Inside a fan filter unit a plate must stop the fan blowing straight down on the filter, and spread 0.27 m³/s over the whole length. It also ties the side walls together.

Origin: fan axis, plate's top face; x across, y along.

- Side walls: inner faces at x ±286.74; 3.3 mm holes 7 mm below the origin, at y 0 and ±318. End walls: y ±586.7.
- Motor: 115 mm diameter, lowered through the plate. Its lead leaves the side below the plate, toward (-166, 76), where it comes back up through a grommet for a 10 mm hole.
- Motor mounts: M4, at (±50.9, ±50.9).
- Support beam below: 3.3 mm rivet holes at (±270, ±82). It carries the motor's weight and covers y ±115.
- Two air guides stand on top, inside y ±216. Rivets: (30.5, 199.7), (-134.4, 204.1), (-267.3, 55.9), and the same turned 180°.
- Filter 40 mm below.

3,000 a year.

Most of the air should go round the ends. A plate 660 mm long leaves 257 mm at each end, an opening of 0.29 m² in all, so 0.27 m³/s passes at under 1 m/s. The filter nearer the middle would then be starved, so 48 holes of 32 mm stand in rows at y ±255 and ±297, outside the guides and the beam.

The beam takes the motor's weight, so 0.76 mm zinc-coated steel will do. Flanges 15 mm deep are bent down along both sides for the wall rivets. Lips 8 mm deep stiffen the free ends.

The motor hole is 121 mm, 3 mm clear all round. A notch 18 mm wide, reaching 84 mm from the axis toward the grommet, lets the lead pass as the motor is lowered. The many holes cost only laser time, with no die to pay for at 3,000 a year.

The part in build123d (millimetres):

```python
"""Motor plate."""

from build123d import *

WIDTH = 575
T, BEND_R = 0.76, 1  # zinc-coated sheet, inner bend radius
EDGE = 9  # air guides' rivets, from the middle of the guide's sheet
RIVET_HOLE = 3.3
M4_HOLE = 4.5
DECK, DECK_L, DECK_W, DECK_FLANGE, DECK_LIP = 95, 660, WIDTH - 2 * T, 15, 8
DECK_RIVETS = [(102, y) for y in (-318, 0, 318)]
AIR_HOLE, AIR_PITCH, AIR_ROWS, AIR_COLUMNS = 32, 42, (255, 297), 12  # outside the scrolls; they feed the middle of the filter
AIR_HOLES = [((k - (AIR_COLUMNS - 1) / 2) * AIR_PITCH, end * y) for end in (-1, 1) for y in AIR_ROWS for k in range(AIR_COLUMNS)]
CHANNEL_RIVETS = [(x, y) for x in (-270, 270) for y in (-82, 82)]
MOTOR_HOLE, LEAD_NOTCH, LEAD_NOTCH_W = 121, 84, 18  # the motor's lead passes the notch, and cooling air the gap
GROMMET_HOLE = 10
GUIDE_START = (50, 183)
GUIDE_LEGS = [(115, 160), (156, 200), (140, 245)]  # length, heading
GUIDE_FEET = (24, 78, 129)
MOUNT_PCD = 144
CABLE_AT = (-166, 76)


def polar(radius, angle):
    return Vector(radius, 0).rotate(Axis.Z, angle)


MOUNTS = [polar(MOUNT_PCD / 2, 45 + 90 * k) for k in range(4)]
GUIDE_PATH = [sum((polar(*leg) for leg in GUIDE_LEGS[:k]), Vector(GUIDE_START)) for k in range(len(GUIDE_LEGS) + 1)]
FEET = [Pos(start) * Rot(0, 0, heading) * Pos(along, 0) for start, (_, heading), along in zip(GUIDE_PATH, GUIDE_LEGS, GUIDE_FEET)]
HALVES = [Rot(0, 0, 0), Rot(0, 0, 180)]
GUIDE_RIVETS = [(half * foot * Pos(0, -EDGE)).position for half in HALVES for foot in FEET[:-1]]
TAIL_RIVETS = [(half * FEET[-1] * Pos(0, -EDGE)).position for half in HALVES]
LEAD_WAY = Vector(CABLE_AT).normalized()


def folded(*points, t=T, r=BEND_R):
    """Section of a sheet whose middle runs through the points."""
    with BuildSketch() as section:
        with BuildLine():
            FilletPolyline(*points, radius=r + t / 2)
        trace(line_width=t)
    return section.sketch


def channel_section(width, height, t=T, r=BEND_R):
    half = (width - t) / 2
    return folded((-half, height), (-half, t / 2), (half, t / 2), (half, height), t=t, r=r)


def motor_hole():
    with BuildSketch() as hole:
        Circle(MOTOR_HOLE / 2)
        SlotCenterPoint(LEAD_WAY * MOTOR_HOLE / 2, LEAD_WAY * (LEAD_NOTCH - LEAD_NOTCH_W / 2), LEAD_NOTCH_W)
        fillet([v for v in hole.vertices() if Vector(v).length < MOTOR_HOLE / 2 + 1 and v.Y > 1], 3)
    return hole.sketch


with BuildPart() as plate:
    with BuildSketch(Plane.XZ):
        add(channel_section(DECK_W, DECK_FLANGE), rotation=180)
    extrude(amount=DECK_L / 2 - T - BEND_R, both=True)
    with BuildSketch(Plane.YZ):
        add(channel_section(DECK_L, DECK_LIP), rotation=180)
    extrude(amount=DECK_W / 2 - T - BEND_R, both=True)
    for places, d in ((AIR_HOLES, AIR_HOLE), (MOUNTS, M4_HOLE), (CHANNEL_RIVETS + GUIDE_RIVETS + TAIL_RIVETS, RIVET_HOLE), ([CABLE_AT], GROMMET_HOLE)):
        with Locations(*places):
            Hole(d / 2)
    with Locations(Plane.YZ), Locations(*[(y, DECK - down) for down, y in DECK_RIVETS]):
        Hole(RIVET_HOLE / 2)
    extrude(motor_hole(), amount=-T, mode=Mode.SUBTRACT)

result = plate.part
```
